The drive and steering unit of a driverless truck hangs from a horizontal plate. A support on each side joins that plate to the welded chassis. Design the support; 200 a year.

Positions run forward from the bulkhead's front face and up from the floor.

- The plate's underside is at 340. It has 13.5 mm holes at 45, 95, 235 and 285, in a line 230 from the truck's centreline.
- The chassis offers the bulkhead, the inner face of the front skirt at 340, and a shelf whose top is at 172. The skirt's upper edge is at 262 above the floor, and the shelf ends 248 forward of the bulkhead.
- The steering gear under the plate reaches 203 from the centreline.
- The wheel pushes up with 4.6 kN on each support.
- The plate must come off for service with the unit hanging from it.

Bulkhead, skirt and shelf surround the place on three sides, so an upright plate welded to all three is the shortest path for the load. Its front edge meets the skirt over the lower 90, and its foot meets the shelf over the rear 248. It is laser-cut from S235, 340 long and 168 high.

The plate above is bolted from the top, so the support is tapped M12 in its upper edge. That sets the thickness: 20 mm leaves 4 on each side of the thread. The threads are 24 deep.

A window of 240 × 70 with 30 mm corners takes out 2.5 kg. The strip above it is 55 deep, which leaves metal under the drilled holes. If that strip alone carried 4.6 kN at the middle of 240 mm, it would bear 276 N m / 10,083 mm³ = 27 MPa there.

The inner face stands 220 from the centreline, 17 clear of the steering gear.

The part in CadQuery (millimetres):

```python
"""Drive bearer, drawn lying on its side: x runs forward, with the bulkhead's front face at -30, y runs up from the floor, and z is the thickness."""

import math
import cadquery as cq

SIDE_T, WALL_T = 8, 10
BULKHEAD = -40  # rear face
FIREWALL = BULKHEAD + WALL_T
SKIRT_FRONT = 318
CASTER_TOP = 160
CASTER_SHELF_T = 12
BEARER_T = 20
GEARBOX_TOP = 280
GEAR_W = 30
GEAR_HUB = 5
SLEW_W = 28
SLEW_Z = GEARBOX_TOP + GEAR_W + GEAR_HUB
SLEW_TOP = SLEW_Z + SLEW_W
SLEW_SEAT = 3
PLATE_Z = SLEW_TOP - SLEW_SEAT
PLATE_XS = (15, 65, 205, 255)
PITCH = {3: 0.5, 4: 0.7, 5: 0.8, 6: 1, 8: 1.25, 10: 1.5, 12: 1.75, 16: 2}


def span(x0, x1, y0, y1):
    return (
        cq.Workplane("XY", origin=(x0, y0, 0))
        .box(x1 - x0, y1 - y0, BEARER_T, centered=False)
    )


def tapped(d, depth, pitch=None):
    """A blind thread, drilled three pitches deeper."""
    pitch = pitch or PITCH[d]
    drill = round((d - pitch) * 10) / 10
    drilled = depth + 3 * pitch
    point = drill / 2 / math.tan(math.radians(59))  # 118 degree drill
    return (
        cq.Workplane("XY")
        .polyline([
            (0, 0),
            (d / 2, 0),
            (d / 2, -depth),
            (drill / 2, -depth),
            (drill / 2, -drilled),
            (0, -drilled - point),
        ])
        .close()
        .revolve(360, (0, 0), (0, 1))
    )


bearer = span(FIREWALL, SKIRT_FRONT - SIDE_T, CASTER_TOP + CASTER_SHELF_T, PLATE_Z)
bearer = bearer.cut(span(20, 260, 215, 285).edges("|Z").fillet(30))
for x in PLATE_XS:
    bearer = bearer.cut(tapped(12, 24).translate((x, PLATE_Z, BEARER_T / 2)))

result = bearer
```
